Please design the target that tells inductive switches where a lift carriage is. It fixes to the flat outer face of a block on the carriage's edge, 50 mm high and 20 mm wide, with two M6 screws 30 mm apart, one above the other.

Take the midpoint of those screws, on the block's face, as datum. The switches stand on the fixed column, 93 mm behind the datum, with their sensing faces 2 mm inboard of the block's face. Each is 28 mm high and 17 mm wide and senses steel at up to 5 mm. The two switches of a pair are 56 mm apart in height, and one target must not cover the middles of both. To set its height, a pair slides as one by 4 mm either way.

The carriage moves vertically at 240 mm/s. There is free room to 150 mm behind the datum. Dry factory air. One is needed at each side of the carriage, 100 a year in all.

An inductive switch needs plain steel at a steady gap. A flat plate on the block's face runs 2 mm from the switches, well inside their 5 mm range, so no bend is needed. It is laser-cut from 2 mm DC01 and zinc plated.

The plate is 115 x 50 mm. It reaches 105 mm behind the screws, while the switch's far edge is at 101.5 mm, so the whole sensing face is covered. The height of 50 mm matches the block and is less than the 56 mm between switches, so their middles are never covered together. Two 6.6 mm holes take the screws, and the corners are rounded to 3 mm. Being alike above and below its middle, the same plate fits either side of the carriage, turned over.

CAD program (CadQuery, mm):

```python
"""Flag, from the midpoint of its screws on the block's face: x points to the front, y is vertical and z points away from the block."""

import cadquery as cq

SIDES = (-1, 1)
CLEAR = {4: 4.5, 5: 5.5, 6: 6.6, 8: 9, 10: 11, 12: 13.5, 16: 17.5}
FLAG = (115, 50, 2)
FLAG_BLOCK = (50, 20, 25)
FLAG_HOLES = 30

result = (
    cq.Workplane("XY")
    .box(*FLAG, centered=(True, True, False))
    .edges("|Z")
    .fillet(3)
    .translate(((FLAG_BLOCK[1] - FLAG[0]) / 2, 0, 0))
    .faces(">Z")
    .workplane(origin=(0, 0, 0))
    .pushPoints([(0, s * FLAG_HOLES / 2) for s in SIDES])
    .hole(CLEAR[6])
)
```
